A plastic fuse box, 55 x 127 mm outside with corner radii of 15 mm at one end and 5 mm at the other, needs a seal to IP55 between its base and its cover. The seal lies in a groove in the base's rim, which runs from 1.0 to 2.6 mm inside that outline and is 3 mm deep; a tongue on the cover, 1.2 mm wide, enters it by 1.3 mm until the cover meets a hard stop. Only four M3 screws, in two pairs 95 mm apart, close the 2.5 mm thick cover, which bows easily; the seal has to stay in the base when the cover is off and the box is turned over, works at about 73 °C, and is needed 20,000 times a year.

With few screws and a thin cover, the seal must close under little force. I use soft silicone of 30 Shore A, which also keeps its spring in a warm box.

The tongue leaves 3 - 1.3 = 1.7 mm of height. A gasket 2.2 mm high is then squeezed by 0.5 / 2.2 = 23%, and a little less where the cover bows. At 1.15 mm wide, and with a modulus of about 1.1 MPa, that takes 1.15 × 0.23 × 1.1 ≈ 0.3 N/mm. Over 335 mm of length this comes to about 100 N, or 25 N a screw.

Rubber changes shape but not volume, so the gasket is narrower than the 1.6 mm groove and has room to bulge. Left like that it would fall out. Fourteen small nibs, 1.8 mm over both sides, wedge it in place.

It is moulded as a closed ring, with no joint to leak. The mould parts at half height, through the nibs, which keeps flash off the rounded top and bottom where it seals.

The part in FreeCAD (millimetres):

```python
"""Cover gasket."""

import FreeCAD as App
import Part
from FreeCAD import Vector

BOX_W, BOX_L, NOSE_R, BACK_R = 55, 127, 15, 5
GROOVE = (1, 2.6)
GASKET_W, GASKET_H, NIB = 1.15, 2.2, 1.8  # 30 Shore A, so that four screws squeeze it without bowing the cover; nibs wedge it in the groove


def box_plan(inset, z):
    x = BOX_W / 2 - inset
    y0, y1 = -BOX_L + inset, -inset
    nose, back = NOSE_R - inset, BACK_R - inset
    up = Vector(0, 0, 1)
    return Part.Face(Part.Wire([
        Part.makeLine(Vector(-x + nose, y0, z), Vector(x - nose, y0, z)),
        Part.makeCircle(nose, Vector(x - nose, y0 + nose, z), up, 270, 360),
        Part.makeLine(Vector(x, y0 + nose, z), Vector(x, y1 - back, z)),
        Part.makeCircle(back, Vector(x - back, y1 - back, z), up, 0, 90),
        Part.makeLine(Vector(x - back, y1, z), Vector(-x + back, y1, z)),
        Part.makeCircle(back, Vector(-x + back, y1 - back, z), up, 90, 180),
        Part.makeLine(Vector(-x, y1 - back, z), Vector(-x, y0 + nose, z)),
        Part.makeCircle(nose, Vector(-x + nose, y0 + nose, z), up, 180, 270),
    ]))


def rim(outer, inner, z0, z1):
    """A band round the fuse box, between two insets."""
    height = Vector(0, 0, z1 - z0)
    return box_plan(outer, z0).extrude(height).cut(box_plan(inner, z0).extrude(height))


middle = sum(GROOVE) / 2
band = rim(middle - GASKET_W / 2, middle + GASKET_W / 2, 0, GASKET_H).Solids[0]
# all edges of the bottom and top faces
rims = [e for e in band.Edges if abs(e.CenterOfMass.z - GASKET_H / 2) > GASKET_H / 4]
band = band.makeFillet(0.55, rims)

nibs = []
for side in (-1, 1):
    x = side * (BOX_W / 2 - middle)
    for i in range(5):
        y = -BOX_L / 2 + (i - 2) * 24
        nibs.append(Part.makeCylinder(0.5, NIB, Vector(x - NIB / 2, y, GASKET_H / 2), Vector(1, 0, 0)))
    y = -BOX_L / 2 + side * (BOX_L / 2 - middle)
    for x in (-10, 10):
        nibs.append(Part.makeCylinder(0.5, NIB, Vector(x, y - NIB / 2, GASKET_H / 2), Vector(0, 1, 0)))

result = band.multiFuse(nibs).removeSplitter()
Part.show(result)
```
